- Finger latch that holds a clip-on module to the side of a small motor unit.
- Datum: x outward from the unit's side face, y forward from its parting plane, z from the latch's middle.
- Unit's wall: 2 thick; window y = 10.5 to 14.2, 8.6 high. The latch hooks behind the edge at 14.2.
- Module's inner plate: x = 0.2 to 1.6, open 15.4 high for the latch.
- Module's cover: notch 15.6 high, out to x = 5.6. Sliding guides lie above and below, against the plate, 1.7 deep. Stops at y = 20.6 (outward) and 10.8 (inward). The inward stop meets the tab only: it has slots from z = 7.4 to 9.4, above and below, through which the rails run back.
- Spring: 3.2 outside, wire 0.4, axis at x = 3.6, rear seat at y = 10.8; 3 N at 8.8 long, 5 N at 7.3.
- Motion: 1.5 rearward by finger; it must also give way by itself when the module is pushed on.
- Pull on the latch: up to about 12 N outward. Indoors. 400,000 a year.

The latch slides in plastic guides and is pressed by a finger, so it is moulded in acetal, which slides well without grease. One piece holds tab, rails and barb, so nothing has to be joined at 400,000 a year.

The barb reaches through the window and hooks 0.95 mm past its edge. The 1.5 mm of travel clears that by 0.55 mm. A ramp of 25° lets the wall push the latch back as the module goes on. The barb tapers from 8 to 5 mm at its tip, so it finds the window's height.

Rails 9.4 mm long above and below keep the tab from tilting under an off-centre finger. Their front ends meet the outward stops.

The tab is hollow behind, and a tapered peg inside centres the spring. Its outer face is curved and has three grip ribs. The latch is symmetrical about its middle height, so the same piece, turned over, serves all four places.

The model, in CadQuery:

```python
"""Latch, as it sits at the front on the right, about its own mid height.
Here x starts at the unit's middle, 22.5 inside the side face from which the brief counts, and y runs rearward, so the brief's y is negative here."""

import math
import cadquery as cq

DRAFT = 0.7
SLOPE = math.tan(math.radians(DRAFT))
PLAY = 0.2  # between mouldings that slide
PLATE_X, PLATE_T = 22.7, 1.4
PLATE_BACK = PLATE_X + PLATE_T
LATCH_X = 22.8
LATCH_OUT = 27.8
LATCH_H = 15
LATCH_FACE = [(22, -23.6), (25, -22.95), (28.5, -21.6)]
LATCH_BACK = -12.3
LATCH_SEAT = -19.6
LATCH_RAIL, RAIL_H, RAIL_FRONT, RAIL_BACK = 1.4, 1.7, -20.6, -11.2
BARB_H, BARB_TIP_H, BARB_LEG, BARB_NOSE, BARB_X, BARB_TIP, BARB_RAMP = 8, 5, -14, -15.15, 20.05, 16.5, 25
LATCH_SPRING_X = 26.1
LATCH_SPRING_D = 3.2
LATCH_WIRE = 0.4


def at_y(y, x=0):
    """Sketch in x, z; extrudes toward the front."""
    return cq.Workplane("XZ", origin=(x, y, 0))


def latch_hollow():
    """The room for the spring behind the latch's tab."""
    depth = 9
    x0, x1 = PLATE_BACK + 0.25, LATCH_OUT + 1
    widen = 2 * depth * SLOPE  # it opens toward the back
    return (
        at_y(LATCH_SEAT + depth, (x0 + x1) / 2)
        .rect(x1 - x0 + widen, LATCH_H - 3 + widen)
        .extrude(depth, taper=DRAFT)
    )


grow = 11 * SLOPE  # the tab is full size at its back
heel = BARB_X - 0.35  # where the barb's ramp ends

outline = cq.Sketch().rect(LATCH_OUT - LATCH_X + grow, LATCH_H).vertices(">X").fillet(1)
latch = at_y(LATCH_BACK, (LATCH_X + LATCH_OUT) / 2).placeSketch(outline).extrude(13, taper=DRAFT)

front = (
    cq.Workplane("XY")
    .moveTo(*LATCH_FACE[0])
    .threePointArc(*LATCH_FACE[1:])
    .lineTo(LATCH_FACE[2][0], -30)
    .lineTo(LATCH_FACE[0][0], -30)
    .close()
    .extrude(LATCH_H, both=True)
)
latch = latch.cut(front)

face = cq.Edge.makeThreePointArc(*[cq.Vector(x, y, 0) for x, y in LATCH_FACE])
ribs = (
    cq.Workplane("XY")
    .pushPoints([(p.x, p.y + 0.25) for p in face.positions([0.3, 0.5, 0.7])])
    .circle(0.45)
    .extrude((LATCH_H - 4) / 2, both=True)
)
latch = latch.union(ribs)  # grip ribs

for end, root in ((RAIL_FRONT, LATCH_H / 2 - 1), (RAIL_BACK, LATCH_H / 2 + PLAY)):  # rails
    top = LATCH_H / 2 + RAIL_H
    plane = cq.Plane(
        origin=(PLATE_BACK + 0.1 + LATCH_RAIL / 2, LATCH_BACK, 0),
        xDir=(1, 0, 0),
        normal=(0, end - LATCH_BACK, 0),
    )
    rails = (
        cq.Workplane(plane)
        .pushPoints([(0, k * (root + top) / 2) for k in (-1, 1)])
        .rect(LATCH_RAIL, top - root)
        .extrude(abs(end - LATCH_BACK), taper=DRAFT)
    )
    latch = latch.union(rails)

latch = latch.cut(latch_hollow())

spring_peg = cq.Solid.makeCone(
    LATCH_SPRING_D / 2 - LATCH_WIRE - 0.1,
    0.8,
    4.5,
    pnt=cq.Vector(LATCH_SPRING_X, LATCH_SEAT, 0),
    dir=cq.Vector(0, 1, 0),
)
latch = latch.union(cq.Workplane(obj=spring_peg))

barb = (
    cq.Workplane("XY")
    .polyline([
        (LATCH_X + 0.5, LATCH_BACK),
        (BARB_TIP, LATCH_BACK),
        (BARB_TIP, BARB_NOSE + (heel - BARB_TIP) * math.tan(math.radians(BARB_RAMP))),
        (heel, BARB_NOSE),
        (BARB_X, BARB_NOSE),
        (BARB_X, BARB_LEG),
        (LATCH_X + 0.5, BARB_LEG),
    ])
    .close()
    .extrude(BARB_H / 2, both=True)
)
for k in (-1, 1):  # it tapers to its tip, and finds the window's height
    corner = (
        at_y(LATCH_BACK)
        .polyline([(BARB_TIP, k * BARB_TIP_H / 2), (heel, k * BARB_H / 2), (BARB_TIP, k * BARB_H / 2)])
        .close()
        .extrude(LATCH_BACK - BARB_NOSE)
    )
    barb = barb.cut(corner)
latch = latch.union(barb)

result = latch
```
